Toy robot, small fittings: a one-stud base that can hold a round bar.

- Base: one step of an 8.0 mm grid, 3.2 mm high, on a single stud 4.88 mm across and 1.7 mm high.
- Bar: 3.2 mm in diameter, parallel to the base, pressed in from above by a child and pulled out again.
- Two of the four also act as stops. The rim of a tilting head comes to rest on them, with up to 10 N if a hand pushes. For this the piece should stand 6 to 8 mm high in all.
- Nothing may reach outside the 8 mm square.
- Yearly need: 200,000, at four per robot.

The bar sets the upper half. Its seat is a 3.14 mm bore centred 5.2 mm above the foot, 0.06 mm tight on the bar. The mouth narrows to about 3.0 mm, so the bar has to spread the arms by roughly 0.2 mm and then snaps home. Above that the mouth widens to 3.4 mm as a lead-in.

The arms are about 1.4 mm thick beside the bar, 1.0 mm at the tips and 3.4 mm deep, and stand on a broad root 6.6 mm wide. They can flex for the bar, yet take the head's push mostly in compression. The top is at 6.8 mm, inside the range for the stop.

The base is 7.8 mm square with a 4.8 mm square socket, 2.0 mm deep, which grips the stud on four sides.

It is injection moulded in ABS. The small undercut at the mouth strips off its core, so it needs no slide.

CAD program (FreeCAD, mm):

```python
"""Clip tile."""

import math
import FreeCAD as App
import Part
from FreeCAD import Vector

GRID, GAP = 8, 0.2
PLATE_H = 3.2
ROOF = 1.2
SOCKET = 4.8
BORE = 3.14

side = GRID - GAP
body = Part.makeBox(side, side, PLATE_H, Vector(-side / 2, -side / 2, 0))
body = body.cut(Part.makeBox(SOCKET, SOCKET, PLATE_H - ROOF, Vector(-SOCKET / 2, -SOCKET / 2, 0)))

# The mouth widens upward from 1.45 either side at the bore's centre
r, z, top = BORE / 2, 5.2, 6.8
lean = (1.7 - 1.45) / 1.7
a, b, c = 1 + lean**2, 2 * 1.45 * lean, 1.45**2 - r**2
rise = (-b + math.sqrt(b**2 - 4 * a * c)) / (2 * a)  # where the mouth meets the bore
lip = 1.45 + lean * rise
mouth = 1.45 + lean * (top - z)

y = -1.7
outline = Part.makePolygon([
    Vector(-lip, y, z + rise),
    Vector(-mouth, y, top),
    Vector(-2.7, y, top),
    Vector(-3.3, y, PLATE_H),
    Vector(3.3, y, PLATE_H),
    Vector(2.7, y, top),
    Vector(mouth, y, top),
    Vector(lip, y, z + rise),
])
bore = Part.Arc(Vector(lip, y, z + rise), Vector(0, y, z - r), Vector(-lip, y, z + rise)).toShape()
clip = Part.Face(Part.Wire(outline.Edges + [bore])).extrude(Vector(0, 2 * 1.7, 0))

result = body.fuse(clip).removeSplitter()
Part.show(result)
```
